Technicians open this piece of a 1U cable manager by hand, from its top or bottom edge, or pull it off. Sizes in mm, from the post face and panel centre. It holds on four fingertips, 29.5 wide, at x ±171. Each has a bar with a rear edge of radius 1.5 about a line 73.5 forward, at height ±18.5; its nose is 7 ahead of that line. Toward the channel, round knuckles of radius 6.6 are centred 0.4 ahead of it. Behind the bar is room to radius 3.3, and lugs stop a face 3 from the line at 115 degrees. Hide the fingers and guides out to x ±215, but leave the rack screws at ±232.55 free. Stay within 95 of the posts and a 44.45 high unit. It must stay at any angle, and open with 50 N at most. V-0, 50 °C. Yearly need: 50,000.

Both edges must hinge and both must let go, so they get the same groove. The section is then constant, which suits an ABS V0 extrusion, sawn to 432 mm: it covers the guides and ends 16.5 mm short of the screw centres.

The plate, 1.5 x 43.65 mm, clears the bars' noses by 0.2 mm. In each groove a 1.5 mm lip curls 37 degrees round the bar and catches 0.45 mm behind it. Its flat outside meets the lugs at 115 degrees.

Opposite, a 0.8 mm rib leans in by 11 degrees and overlaps the knuckles by 0.45 mm when shut, 0.92 mm at a right angle. There, bending alone, it strains 1.5 x 0.8 x 0.92 / 8.46² = 1.5%; ABS yields near 2%. It reaches 4.1 mm past the hinge line, to keep its grip up to the stop. Friction then holds the cover; holding force, opening force and relaxation are to be tested.

CAD program (FreeCAD, mm):

```python
"""Cover."""

import FreeCAD as App
import Part
from FreeCAD import Vector
from math import cos, radians, sin, tan

HEIGHT = 43.65
PLAY = 0.1
PIVOT_DEPTH = 73.5
PIVOT_HEIGHT = 18.5
KNUCKLE_RADIUS = 6.6
THROW = 0.4  # the knuckles' centre lies ahead of the hinge line, which eases the shut cover's rib
ROD = 1.5
COVER_LENGTH, PLATE, LIP, SPRING = 432, 1.5, 1.5, 0.8
PRELOAD, CURL = 0.45, 37  # the shut rib's grip on the knuckles and the angle that the lip wraps the bar
LEAN, REACH = 11, 4.1  # the rib leans in and reaches past the hinge line, taller than the lip, to grip right up to the stop
PLATE_AT = THROW + KNUCKLE_RADIUS + 2 * PLAY
LIP_AT, SPRING_AT = ROD + LIP / 2, -KNUCKLE_RADIUS - SPRING / 2


def hinge(depth, height):
    """A point at the cover's left end, measured outwards and upwards from the hinge line."""
    return Vector(-COVER_LENGTH / 2, -PIVOT_DEPTH - depth, PIVOT_HEIGHT + height)


def rib(edges, thickness):
    """A round-ended rib along the cover, centred on the given edges."""
    outline = Part.Wire(edges).makeOffset2D(thickness / 2)
    return Part.Face(outline).extrude(Vector(COVER_LENGTH, 0, 0))


def long_edges(shape):
    """The edges that run the length of the cover."""
    return [edge for edge in shape.Edges if edge.Length > COVER_LENGTH / 2]


def cover_section():
    """Along each edge a curled lip and a spring rib form the groove that grips a row's bars and knuckles."""
    root, lean, curl = PLATE_AT + PLATE / 4, radians(LEAN), radians(CURL)
    knee = THROW + (PRELOAD + SPRING_AT * (1 - cos(lean))) / sin(lean)
    bend = KNUCKLE_RADIUS * tan(lean / 2)  # from the knee's corner to the ends of its arc

    lip_start = hinge(0, LIP_AT)
    lip_middle = hinge(-LIP_AT * sin(curl / 2), LIP_AT * cos(curl / 2))
    lip_end = hinge(-LIP_AT * sin(curl), LIP_AT * cos(curl))
    lip = rib(
        [
            Part.LineSegment(hinge(root, LIP_AT), lip_start).toShape(),
            Part.Arc(lip_start, lip_middle, lip_end).toShape(),
        ],
        LIP,
    )

    knee_start = hinge(knee + bend, SPRING_AT)
    knee_middle = hinge(
        knee + bend - KNUCKLE_RADIUS * sin(lean / 2),
        SPRING_AT + KNUCKLE_RADIUS * (1 - cos(lean / 2)),
    )
    knee_end = hinge(knee - bend * cos(lean), SPRING_AT + bend * sin(lean))
    tip = hinge(-REACH, SPRING_AT + (knee + REACH) * tan(lean))
    spring = rib(
        [
            Part.LineSegment(hinge(root, SPRING_AT), knee_start).toShape(),
            Part.Arc(knee_start, knee_middle, knee_end).toShape(),
            Part.LineSegment(knee_end, tip).toShape(),
        ],
        SPRING,
    )

    inside, top = -PIVOT_DEPTH - PLATE_AT, PIVOT_HEIGHT + LIP_AT
    plate = Part.makeBox(
        COVER_LENGTH, PLATE, HEIGHT, Vector(-COVER_LENGTH / 2, inside - PLATE, -HEIGHT / 2)
    )
    plate = plate.makeFillet(2 * PLAY, long_edges(plate))

    ribs = [lip, spring]
    ribs += [shape.mirror(Vector(0, 0, 0), Vector(0, 0, 1)) for shape in ribs]
    section = plate.multiFuse(ribs).removeSplitter()
    roots = [
        edge
        for edge in long_edges(section)
        if abs(edge.CenterOfMass.y - inside) < PLAY and abs(edge.CenterOfMass.z) < top
    ]
    return section.makeFillet(SPRING / 2, roots)


cover = cover_section()

result = cover
Part.show(result)
```
